This is the upper length of a scooter's hand column, between a joint at shin height and the handlebar.

Start from the middle of the joint. There the column leans forward 20.5° from upright. Its top must lie 227 mm further forward and 544 mm higher, leaning 30°. The lower length is 32 mm deep and 28 mm wide outside, with 12 mm corners, and the two must meet flush. An insert of 26.6 × 22.6 mm reaches 70 mm up inside from the joint. At the top the handlebar's plug, 26.8 × 22.8 mm, enters 44 mm deep. It has two M5 threads facing rearward, 20 and 36 mm below the top.

The worst load is a 200 N push at the grips, 120 N m at the joint. Hands, rain and car boots wear the surface. Each scooter has one: 30,000 a year.

Both ends fix the section: 32 × 28 mm outside to match the lower length, and 27 × 23 mm inside for insert and plug. That leaves a 2.5 mm wall. Its weaker direction has about 1,550 mm³, so 120 N m gives 77 MPa. 6063-T6 yields at about 170 MPa, extrudes cleanly in this shape and bends well. A coat of black paint protects it.

The lean has to change by 9.5°. One bend of 500 mm radius does it, about sixteen times the tube's depth, so the section hardly flattens. Below the bend 414 mm stay straight, far more than the insert needs. Above it are 94 mm, so the 44 mm plug sits wholly in straight tube. The developed length is 591 mm and the mass about 0.37 kg.

Two 5.5 mm holes in the rear face take the handlebar's M5 screws, where the plug backs the wall. The lower end has no holes and is bonded to its insert.

CAD program (OpenSCAD, mm):

```openscad
// Upper column. The origin is the middle of the joint. z runs up along the column there, so it leans 20.5° forward from upright; x is the column's front.

$fn = 96;

COLUMN = [32, 28, 12];  // deep, wide, corner radius
COLUMN_WALL = 2.5;
UPPER_RUN = [414, 9.5, 500, 94];  // first straight, bend angle, bend radius, last straight
YOKE_SCREWS = [-20, -36];
BEND_STEPS = 40;

// A point on a column's bend, t degrees around it, as [x, z, lean].
function on_bend(run, t) =
    [run[2] * (1 - cos(t)), run[0] + run[2] * sin(t), t];

// The upper end of a column's centre line, as [x, z, lean].
function run_end(run) =
    on_bend(run, run[1]) + run[3] * [sin(run[1]), cos(run[1]), 0];

// A column's centre line, starting up z, as a list of [x, z, lean].
function run_path(run) = [
    [0, 0, 0],
    for (i = [0 : BEND_STEPS]) on_bend(run, run[1] * i / BEND_STEPS),
    run_end(run)
];

// The outline of a rounded rectangle, anticlockwise.
function rounded_rectangle(deep, wide, r) = [
    for (corner = [[1, 1, 0], [-1, 1, 90], [-1, -1, 180], [1, -1, 270]])
        for (i = [0 : $fn / 4])
            let (a = corner[2] + i * 360 / $fn)
                [corner[0] * (deep / 2 - r) + r * cos(a),
                 corner[1] * (wide / 2 - r) + r * sin(a)]
];

// An outline set square across the centre line at a place on it.
function ring(outline, place) = [
    for (p = outline)
        [place[0] + p[0] * cos(place[2]), p[1], place[1] - p[0] * sin(place[2])]
];

module rod(d, start, end) {
    translate([0, 0, min(start, end)])
        cylinder(d = d, h = abs(end - start));
}

// A screw's seat on the rear face of a column, s along it.
module from_rear(s) {
    translate([-COLUMN[0] / 2, 0, s])
        rotate([0, -90, 0])
            children();
}

module at_end(run) {
    end = run_end(run);
    translate([end[0], 0, end[1]])
        rotate([0, end[2], 0])
            children();
}

// The skin goes up the outside of the tube and back down the inside.
module column_tube(run) {
    path = run_path(run);
    outer = rounded_rectangle(COLUMN[0], COLUMN[1], COLUMN[2]);
    inner = rounded_rectangle(COLUMN[0] - 2 * COLUMN_WALL,
                              COLUMN[1] - 2 * COLUMN_WALL,
                              COLUMN[2] - COLUMN_WALL);
    rings = [
        for (place = path) ring(outer, place),
        for (i = [len(path) - 1 : -1 : 0]) ring(inner, path[i])
    ];
    n = len(outer);
    m = len(rings);
    polyhedron(
        points = [for (r = rings) for (p = r) p],
        faces = [
            for (k = [0 : m - 1]) for (i = [0 : n - 1])
                let (
                    up = (k + 1) % m,
                    next = (i + 1) % n,
                    a = k * n + i,
                    b = up * n + i,
                    c = up * n + next,
                    d = k * n + next
                )
                    for (triangle = [[a, b, c], [a, c, d]]) triangle
        ],
        convexity = 6
    );
}

difference() {
    column_tube(UPPER_RUN);
    at_end(UPPER_RUN)
        for (s = YOKE_SCREWS)
            from_rear(s) rod(5.5, 1, -6);
}
```
